A cable chain rolls out behind the beam of a measuring machine and needs a track to lie on. The track is open to view from below, and the machine's housings are painted.

Datum: x = 0 at the right edge of the column's head, y = 0 at the beam's rear face, z = 0 at the head's top.

- Left end: the head lies at x < 0, with M5 threads at x = −20, y = 80 and 130. Behind y = 55, leads rise through it at x = −64 and farther left.
- Right end: a plate 8 mm thick starts at x = 1,080, its lower edge at z = 1.5, with M4 threads from below at y = 80 and 130.
- The chain is 74 mm wide, centred on y = 104, and anchored at x = 483 with two M4 screws 24 mm apart. A loose 3 mm lead runs beside it.
- Low down, the carriage reaches back to y = 55. A hood's inner face is at y = 163.5.

Chain and leads weigh about 0.8 kg. Nothing supports the middle. 300 a year.

The track spans 1,080 mm with nothing under it, so its section must carry it. Flat 1.5 mm sheet, 104 mm wide, has an I of only about 29 mm⁴. With a 20 mm rim folded up on each side it has about 5,700 mm⁴. Chain, leads and the channel itself weigh about 14 N, and the middle then sags about 0.6 mm, which the chain doesn't notice.

It is laser-cut from 5052-H32, bent, and powder-coated because people see it from below. It lies between y = 58 and 162, clear of the carriage in front and the hood behind. The rims also keep the chain in its lane, and the rear one leaves room beside it for the loose lead.

The left end reaches 35 mm over the column's head and stops short of the rising leads. At the right the rims are cut off from x = 1,074, so the flat floor slips under the end plate's lower edge. Holes of 5.5 and 4.5 mm take the screws at the two ends, and two of 4.5 mm the chain's anchor.

The model, in build123d:

```python
"""Chain channel. It spans from the column's head to the right end plate.

The origin here lies at x = 510, y = -160, z = 0 from the brief's datum; the axes point the same way.
"""

from build123d import *

Y = Vector(0, 1, 0)
Z = Vector(0, 0, 1)
BOTH = (-1, 1)
Y_RANGE = (-255, 450)
X_RANGE = (-320, 385)
TABLE_TOP = 700
RAIL_X = -645
BEAM_Y = -150
BEAM_Z = 1560
CARRIAGE_X = -20
FOOT_Y = -65
GUIDE = Vector(RAIL_X, 0, TABLE_TOP)  # middle of the rail, on the table
BEAM = Vector(0, BEAM_Y, BEAM_Z)  # lower front edge of the beam
SHEET = 1.5
HOUSE_LOW = -260
BEAM_LEFT = -730
BEAM_RIGHT = 570
END_T = 8
CAP_RIM = 566
CHAIN_H = 23
CHAIN_R = 75
CHAIN_LINK = 30.5
CHAIN_PITCH = 24
CHAIN_BOSS = 7
Y_CHAIN_X, Y_CHAIN_END, X_CHAIN_Y, X_CHAIN_END = -124, -24, 264, -24  # lanes, and the moving ends on foot and carriage
Y_ANCHOR, X_ANCHOR = FOOT_Y + Y_CHAIN_END + sum(Y_RANGE) / 2, CARRIAGE_X + X_CHAIN_END + sum(X_RANGE) / 2
Y_TRAY, X_TRAY = HOUSE_LOW + SHEET + CHAIN_H / 2, SHEET + CHAIN_H / 2  # the middles of the lower runs
CHAINS = {"Y chain": (Location(Plane(GUIDE + (Y_CHAIN_X, Y_ANCHOR, Y_TRAY), -Y, Z)), sum(Y_RANGE) / 2), "X chain": (Pos(BEAM + (X_ANCHOR, X_CHAIN_Y, X_TRAY)), -sum(X_RANGE) / 2)}
CHANNEL_Y, CHANNEL_LEFT, CHANNEL_RIM, CHANNEL_SCREWS = (218, 322), -545, 20, (-530, (240, 290))
CLEAR = {3: 3.4, 4: 4.5, 5: 5.5, 6: 6.6, 8: 9, 10: 11}
UP = (Align.CENTER, Align.CENTER, Align.MIN)
CUT = Mode.SUBTRACT


def at(point, way=Z, side=None):
    """A place whose z looks along way and whose x looks along side."""
    return Location(Plane(origin=point, z_dir=way, x_dir=side))


def block(xs, ys, zs, mode=Mode.ADD):
    spans = [sorted(span) for span in (xs, ys, zs)]
    with Locations(tuple(sum(span) / 2 for span in spans)):
        Box(*(high - low for low, high in spans), mode=mode)


def rounds(points, way, d, length, mode=Mode.ADD):
    with Locations(*[at(p, way) for p in points]):
        Cylinder(d / 2, length, align=UP, mode=mode)


def holes(points, way, d, depth):
    rounds(points, way, d, depth, CUT)


def outline(corners):
    """A face through (x, y) or (x, y, corner radius)."""
    with BuildSketch(mode=Mode.PRIVATE) as face:
        Polygon(*[c[:2] for c in corners], align=None)
        for x, y, radius in (c for c in corners if len(c) > 2):
            fillet(face.vertices().sort_by_distance((x, y, 0))[0], radius)
    return face.face()


def prism(plane, corners, low, high, mode=Mode.ADD):
    """An outline on plane, extruded between two distances along the plane's normal."""
    extrude(plane.offset(low) * outline(corners), high - low, dir=plane.z_dir, mode=mode)


def beside(line, distance):
    """The polyline that runs at a distance to the left of line."""
    points = [Vector(*p) for p in line]
    lefts = [Z.cross((b - a).normalized()) for a, b in zip(points, points[1:])]
    moved = [p + (u + v) * (distance / (1 + u.dot(v))) for p, u, v in zip(points, lefts[:1] + lefts, lefts + lefts[-1:])]
    return [(p.X, p.Y) for p in moved]


def folded(plane, line, low, high, t=SHEET):
    """Sheet that lies to the left of line, bent at its corners with an inside radius of one thickness."""
    points = [Vector(*p) for p in line]
    lefts = [(b - a).cross(c - b).Z > 0 for a, b, c in zip(points, points[1:], points[2:])]
    far = beside(line, t)
    near_side = [line[0], *[(*p, 2 * t if left else t) for p, left in zip(line[1:], lefts)], line[-1]]
    far_side = [far[0], *[(*p, t if left else 2 * t) for p, left in zip(far[1:], lefts)], far[-1]]
    prism(plane, near_side + far_side[::-1], low, high)


ALONG_X = Plane.YZ


def pair(point, way, pitch):
    return [Vector(point) + way * (s * pitch / 2) for s in BOTH]


def chain_holes(moving):
    """The two threads of an end bracket; the fixed one lies on its sheet, the moving one hangs under it."""
    return pair((-CHAIN_LINK / 2, 0, CHAIN_H / 2 + CHAIN_BOSS if moving else -CHAIN_H / 2), Y, CHAIN_PITCH)


def chain_place(name, moving):
    place, end = CHAINS[name]
    return place * Pos(end, 0, 2 * CHAIN_R) if moving else place


def chain_seat(name, moving, datum):
    return [p - datum for p in placed(chain_place(name, moving), chain_holes(moving))]


def placed(place, points):
    return [(place * Pos(p)).position for p in points]


HOOD_ENDS = (BEAM_LEFT - END_T, BEAM_RIGHT + END_T)
CHANNEL_LINE = [(CHANNEL_Y[0], CHANNEL_RIM), (CHANNEL_Y[0], 0), (CHANNEL_Y[1], 0), (CHANNEL_Y[1], CHANNEL_RIM)]

with BuildPart() as channel:
    folded(ALONG_X, CHANNEL_LINE, CHANNEL_LEFT, HOOD_ENDS[1])
    for y in CHANNEL_Y:
        block((CAP_RIM - 2, HOOD_ENDS[1]), (y - 5, y + 5), (0, CHANNEL_RIM), CUT)
    holes([(CHANNEL_SCREWS[0], y, 0) for y in CHANNEL_SCREWS[1]], Z, CLEAR[5], SHEET)
    holes([(BEAM_RIGHT + END_T / 2, y, 0) for y in CHANNEL_SCREWS[1]], Z, CLEAR[4], SHEET)
    holes(chain_seat("X chain", False, BEAM), -Z, CLEAR[4], SHEET)

result = channel.part
```
